- Upper deck of a serving robot's base: ties four posts, steadies four suspension rods, carries electronics and pillars.
- Datum: robot's middle; x left, y rearward, mm.
- Posts below, cheeks above: M6 screws at x ±163 and ±193, y ±101.
- Ends of 12 mm rods, 7.96 across and 3.5 long, enter from below at (±124, ±50); an M5 screw and a 15 mm washer hold each from above. A spring round each pushes up with up to 122 N.
- Pillar feet rest on top: x ±210 to ±230, y -145 to 3.
- M4 screws from above: (±82, 42 and 122), (±77, -114 and -30), (±108, -34 and -18), (±37.1, -204.5), (±23.2, -212.5); from below: (±74, 221.5).
- M3 pillars: x -160 and -30, y 139 and 213; x 40 and 120, y 149 and 203.
- Grommets for 28 holes: (±80, 0), (4, 186), (-108, -135).
- Room: x ±202, y -238 to 241, corners about R60; x ±235 between y -152 and 140.
- Indoors, dry. 3,000 a year.

Nearly everything in this brief is a hole position in one plane, so a flat laser-cut plate does the job without a fold. I use 4 mm S235, zinc-plated.

The thickness follows from the rods. Their ends are 3.5 mm long, so a washer on top clamps the plate against the rod's shoulder with 0.5 mm to spare. Four millimetres also gives M4 nearly six turns of thread and M3 eight, so the units screw straight into tapped holes without nuts.

The four rod holes are reamed to 8 mm in a jig, because they set the rods' pitch and squareness. The post holes are 6.6 mm and leave the M6 screws some play, so the rods locate the plate.

The outline is 398 mm wide with rounded corners. A rectangle 460 mm wide, from y -149 to 122, is added to it so that the pillar feet stand on steel.

The model, in CadQuery:

```python
"""Upper plate."""

from math import cos, radians, sin, tan
import cadquery as cq

SIDES = (1, -1)  # left, right
WALL = 3  # of the plastic liner beside each pillar
CLEAR = {3: 3.4, 3.5: 4, 4: 4.5, 5: 5.5, 6: 6.6}  # clearance holes, ISO 273
UPPER_T = 4
CREASE_Z = 221
NOSE_Y = -241
NOSE_TIP = 12
NOSE_TURN = 30
NOSE_LEAN = 5
CAMERA_Z = 245
CAMERA_ALONG = 32
HATCH_SEAT = 241
HATCH_SCREW_X = 74
LINER_X = 207
UPRIGHT_X = LINER_X + WALL
ROD_X = 124
ROD_Y = 50
SPIGOT_D = 8
PLATE_PLAN = [(0, -236), (202, -222), (202, 240), (-202, 240), (-202, -222)]
NOSE_R, FRONT_R, BACK_R = 1000, 60, 72
INSET = 3
POST_X = 178
POST_Y = 101
POST_PITCH = 30
POSTS = [(a * POST_X, b * POST_Y) for a in SIDES for b in SIDES]
POST_SCREWS = [(x + a * POST_PITCH / 2, y) for x, y in POSTS for a in SIDES]
RODS = [(a * ROD_X, b * ROD_Y) for a in SIDES for b in SIDES]
CHEEK_Y = (-149, 122)
BRACE_Y = -26
BRACE_RUN = 83
UPRIGHT = (20, 40)
ANGLE_FOOT = 19.5
DRIVER_Y, DRIVER = 82, (150, 96, 32)
COMPUTER_Y, COMPUTER = -72, (140, 100, 42)
BOARD_EDGE = 5
POWER_AT, POWER_BOARD = (-95, 176), (140, 84)
MOTION_AT, MOTION_BOARD = (80, 176), (90, 64)
GROMMET_HOLE = 28
UPPER_PORTS = [(80, 0), (-80, 0), (4, 186), (-108, -135)]
CAMERA, CAMERA_SETBACK = (42, 23, 36), 8


def slope(angle):
    return tan(radians(angle))


def board_holes(size, at=(0, 0)):
    return [(at[0] + a * (size[0] / 2 - BOARD_EDGE), at[1] + b * (size[1] / 2 - BOARD_EDGE)) for a in SIDES for b in SIDES]


def ear_holes(size, y=0):
    return [(a * (size[0] / 2 + 7), y + b * (size[1] / 2 - 8)) for a in SIDES for b in SIDES]


def behind_nose(side, along, back):
    """A point in plan, along one face of the nose from its tip and back from it."""
    turn = radians(NOSE_TURN)
    return (
        side * (NOSE_TIP + along * cos(turn) - back * sin(turn)),
        NOSE_Y + along * sin(turn) + back * cos(turn),
    )


CAMERA_BACK = -CAMERA_SETBACK - CAMERA[1]
CAMERA_FOOT_BACK = (CAMERA_Z - CREASE_Z) * slope(NOSE_LEAN) - (CAMERA_BACK + 14)
BOARD_SCREWS = board_holes(POWER_BOARD, POWER_AT) + board_holes(MOTION_BOARD, MOTION_AT)
UNIT_SCREWS = ear_holes(DRIVER, DRIVER_Y) + ear_holes(COMPUTER, COMPUTER_Y)
HANGING_SCREWS = [(s * HATCH_SCREW_X, HATCH_SEAT - ANGLE_FOOT) for s in SIDES]
BRACE_SCREWS = [(s * (LINER_X - BRACE_RUN - 16), BRACE_Y + a * 8) for s in SIDES for a in SIDES]
CAMERA_FOOT_SCREWS = [behind_nose(s, CAMERA_ALONG + a * 8, CAMERA_FOOT_BACK) for s in SIDES for a in SIDES]

cheeks = (
    cq.Workplane("XY")
    .box(2 * (UPRIGHT_X + UPRIGHT[0]), CHEEK_Y[1] - CHEEK_Y[0], UPPER_T, centered=(True, True, False))
    .edges("|Z")
    .fillet(10)
    .translate((0, sum(CHEEK_Y) / 2, 0))
)

plate = (
    cq.Workplane("XY")
    .polyline(PLATE_PLAN)
    .close()
    .offset2D(-INSET)
    .extrude(UPPER_T)
    .edges("|Z and (not >Y) and (not <Y)")
    .fillet(FRONT_R - INSET)
    .edges("|Z and >Y")
    .fillet(BACK_R - INSET)
    .edges("|Z and <Y")
    .fillet(NOSE_R - INSET)
    .union(cheeks)
)

for points, diameter in (
    (UPPER_PORTS, GROMMET_HOLE),
    (POST_SCREWS, CLEAR[6]),
    (RODS, SPIGOT_D),
    (UNIT_SCREWS + CAMERA_FOOT_SCREWS + BRACE_SCREWS + HANGING_SCREWS, 4),
    (BOARD_SCREWS, 3),
):
    plate = plate.cut(cq.Workplane("XY").pushPoints(points).circle(diameter / 2).extrude(UPPER_T))

result = plate
```
